- Keeps drips and dust from passing through a hole round a gas spring, toward circuit boards in a wearable machine's back.
- Datum: the gas spring's axis. Its smooth body is 16 across and stands upright.
- The hole is 22 across in a level plastic wall, its centre 1.5 in front of the axis.
- Under load the wall moves back by up to 4 mm while the spring stays where it is. The hole must stay covered.
- An upright wall stands 19.5 in front of the axis and moves back with the hole.
- No load but its own weight; it must not hold the spring sideways.
- Indoors, splashes and workshop dust.
- Two in each machine, 300 a year.

The spring and the hole move against each other, so a seal fixed to both would tug at the spring. A loose flat ring is better: it grips the spring and slides on the wall.

I cut it from 1.5 mm EPDM sheet, which stands up to water and needs no mould. The hole is 15.4 for a 16 mm body. That 4 percent of stretch holds it in place with no clip or glue.

The outside is 30. At rest the hole is 1.5 off centre, so the ring laps it by at least 15 - 11 - 1.5 = 2.5 mm. When the wall has moved back 4, the hole is 2.5 off the other way and 1.5 mm of lap is left. Stretching the bore by 0.3 mm a side also pushes the rim out by almost 0.2, to 15.2 from the axis, which adds a little to the lap. The upright wall is then 15.5 from the axis, only 0.3 mm from the rubber, so the ring can't grow much.

The model, in CadQuery:

```python
"""Well collar. Stretched on the gas spring, it covers the hole in the level wall, which slides under it as the wall moves back"""

import cadquery as cq

GAS_D = 16
TOP_SEAL_T = 1.5
COLLAR_D = 30

result = (
    cq.Workplane("XY")
    .circle(COLLAR_D / 2)
    .circle((GAS_D - 0.6) / 2)
    .extrude(TOP_SEAL_T)
)
```
